Two earthing blades grip a copper contact 44 mm wide between them, pressed together by a spring of 305 N on an M8 bolt that crosses both blades 130 mm from their pivot. When the blades swing away from the contact, this piece on the bolt must keep them apart, so that they can enter again over the contact's lead-in, which narrows to 40 mm, yet it must never take the spring's force while they grip; the contact's near face lies 147 mm from the pivot. It works indoors, and 900 are needed a year.

Length is the whole question here. At 44 mm or more, the spacer would rob the contact of its pressure. Much shorter, and the blades would close up and strike the contact's nose. I make it 43.4 mm: 0.6 mm of play while the blades grip, and still 3.4 mm wider than the lead-in's tip.

The bore is 8.2 mm, so that it slides on the M8 bolt. An outside diameter of 12 mm leaves 60 mm² of steel, which the spring loads with only 5 MPa, and keeps 11 mm clear of the contact.

Mild steel is plenty. The piece is drilled and parted from 12 mm bright bar, so the outside needs no turning, then tumbled and zinc-plated.

CAD program (build123d, mm):

```python
"""Earthing spacer."""

from build123d import *

STANDING = (Align.CENTER, Align.CENTER, Align.MIN)
BLADE_HOLE = 8.2
SPACER_D, SPACER_PLAY = 12, 0.6  # the blades close by this play when they leave their contact
EARTH_CONTACT = (44, 10, 26)
outer = SPACER_D
bore = BLADE_HOLE
length = EARTH_CONTACT[0] - SPACER_PLAY
edge = 0

with BuildPart() as tube:
    Cylinder(outer / 2, length, align=STANDING)
    if edge:
        chamfer(tube.edges().filter_by(GeomType.CIRCLE), edge)
    Cylinder(bore / 2, length, align=STANDING, mode=Mode.SUBTRACT)

result = tube.part
```
